- Carries two batteries and an electrics box at the rear of a tracked mower.
- Frame walls: 600 mm apart. Datum: the box's front wall, on the centre plane, at the level of the rear crossmember's top edge. The crossmember's leg is 78 to 82 ahead. Each frame wall is 5 thick and has a slot for a tab, 20.2 long and 3.8 high, its middle 42 ahead and 1.5 up.
- Batteries: each 151 wide, 98 deep, 95 high, 3.7 kg; side by side with 20 between; they must lift out upward.
- Battery strap: M6 screws at ±183, 49 ahead.
- Box: four M8 bolts at ±215 and ±270, 39 up; about 15 kg, its centre about 75 behind the wall.
- Fuse holder and regulator: two M5 screws each, at ±235, 39 and 89 ahead.
- Room: outboard of ±165 the track motors come to 114 ahead.
- Jolts of 3 g, damp. One per machine, 400 a year.

Two loads meet here: batteries that stand on a floor and a box that hangs behind it. One folded sheet of 3 mm S235 serves both.

The rear edge turns up 55 mm and takes the box's bolts. At 3 g the box pulls with 15 × 9.81 × 3 × 0.075 = 33 N m. The bolts bring it in by pairs near the ends; if only 120 mm of the fold works at each end, that is 33 100 / (240 × 3² / 6) = 92 MPa, against a yield of 235 MPa.

A front lip, 40 mm high and 324 mm wide, spans both batteries. It leaves 103.5 mm to the rear wall, so a 98 mm battery has 5.5 mm for a foam pad and still lifts out. Outboard of the lip the floor ends 97 mm ahead of the box, 17 mm clear of the track motors.

A tab at each end goes through the frame wall and fixes the height for welding. The strap's holes are 8.7 mm, for clinch nuts, so the strap comes off from above with one tool.

The model, in FreeCAD:

```python
"""Battery tray. Carries the batteries and the box. The brief's datum is at x = 0, y = 367, z = 315; -y is ahead and z is up"""

import FreeCAD as App
import Part
from FreeCAD import Vector

SIDES = (-1, 1)
Y = Vector(0, 1, 0)
SHEET = 3
WALL = 5
TAB_L = 20
CLEAR = {3: 3.4, 4: 4.5, 5: 5.5, 6: 6.6, 8: 9, 10: 11, 12: 13}  # clearance holes by thread
FRAME_X = 305
FRAME_IN = FRAME_X - WALL
FRAME_REAR = 367
TRAY_Z, TRAY_FRONT, TRAY_LIP, TRAY_LIP_W, TRAY_END_Y, TRAY_TOP, TRAY_TAB_Y = 315, 257.5, 40, 324, 275, 370, 325
BOX_BOLT_X, BOX_BOLT_Z = (-270, -215, 215, 270), 354
STRAP_Y = 318
STRAP_SCREW_X = 183
TRAY_UNITS = {"Fuse holder": (235, 303), "Regulator": (-235, 303)}
CASED = {  # size, pitch of the two foot screws, and terminals along the centre line
    "Fuse holder": ((36, 70, 24), 50, (-22, 22)),
    "Board fuse": ((20, 50, 22), 36, (-14, 14)),
    "Charge fuse": ((20, 50, 22), 36, (-14, 14)),
    "Regulator": ((70, 66, 28), 50, (-22, 0, 22)),
    "Contactor": ((50, 70, 52), 56, (-12, 12)),
    "Starter solenoid": ((44, 68, 48), 56, (-11, 11)),
    "Earth bar": ((20, 64, 14), 30, (-22, 0, 22)),
    "Receiver": ((28, 44, 14), 30, ()),
    "Motor driver": ((100, 96, 42), 70, (-38, -18, 8, 30)),
}
CLINCH = {4: (5.4, 7.9, 2), 6: (8.7, 11, 4)}


def folded(t, points, r=None):
    """Section of a sheet with one square fold to the left: points (y, z) are the mould line of one face, and the metal lies to their left."""
    r = r or t
    a, b, c = [Vector(0, *q) for q in points]
    v, w = (b - a).normalize(), (c - b).normalize()
    centre = b + (w - v) * (r + t)
    out = (v - w).normalize()

    def bend(radius):
        return centre - w * radius, centre + out * radius, centre + v * radius

    start, mid, end = bend(r + t)
    in_start, in_mid, in_end = bend(r)
    a_in, c_in = a + w * t, c - v * t
    edges = [
        Part.LineSegment(a, start).toShape(),
        Part.Arc(start, mid, end).toShape(),
        Part.LineSegment(end, c).toShape(),
        Part.LineSegment(c, c_in).toShape(),
        Part.LineSegment(c_in, in_end).toShape(),
        Part.Arc(in_end, in_mid, in_start).toShape(),
        Part.LineSegment(in_start, a_in).toShape(),
        Part.LineSegment(a_in, a).toShape(),
    ]
    return Part.Face(Part.Wire(edges))


def extruded(face, width):
    return face.translated(Vector(-width / 2, 0, 0)).extrude(Vector(width, 0, 0))


def unit_screws(units):
    return [(x, y + s * CASED[name][1] / 2) for name, (x, y) in units.items() for s in SIDES]


def tray_hole(d, x, y):
    return Part.makeCylinder(d / 2, 3 * SHEET, Vector(x, y, TRAY_Z - SHEET))


floor = extruded(folded(SHEET, [(TRAY_END_Y - 5, TRAY_Z), (FRAME_REAR, TRAY_Z), (FRAME_REAR, TRAY_TOP)]), 2 * FRAME_IN)
lip = extruded(folded(SHEET, [(TRAY_FRONT, TRAY_Z + TRAY_LIP), (TRAY_FRONT, TRAY_Z), (TRAY_END_Y, TRAY_Z)]), TRAY_LIP_W)
tabs = Part.makeBox(2 * FRAME_X, TAB_L, SHEET, Vector(-FRAME_X, TRAY_TAB_Y - TAB_L / 2, TRAY_Z))
tray = floor.fuse([lip, tabs]).removeSplitter()

holes = [
    Part.makeCylinder(CLEAR[8] / 2, 3 * SHEET, Vector(x, FRAME_REAR - 2 * SHEET, BOX_BOLT_Z), Y)
    for x in BOX_BOLT_X
]
holes += [tray_hole(CLEAR[5], *p) for p in unit_screws(TRAY_UNITS)]
holes += [tray_hole(CLINCH[6][0], s * STRAP_SCREW_X, STRAP_Y) for s in SIDES]

result = tray.cut(holes)
Part.show(result)
```
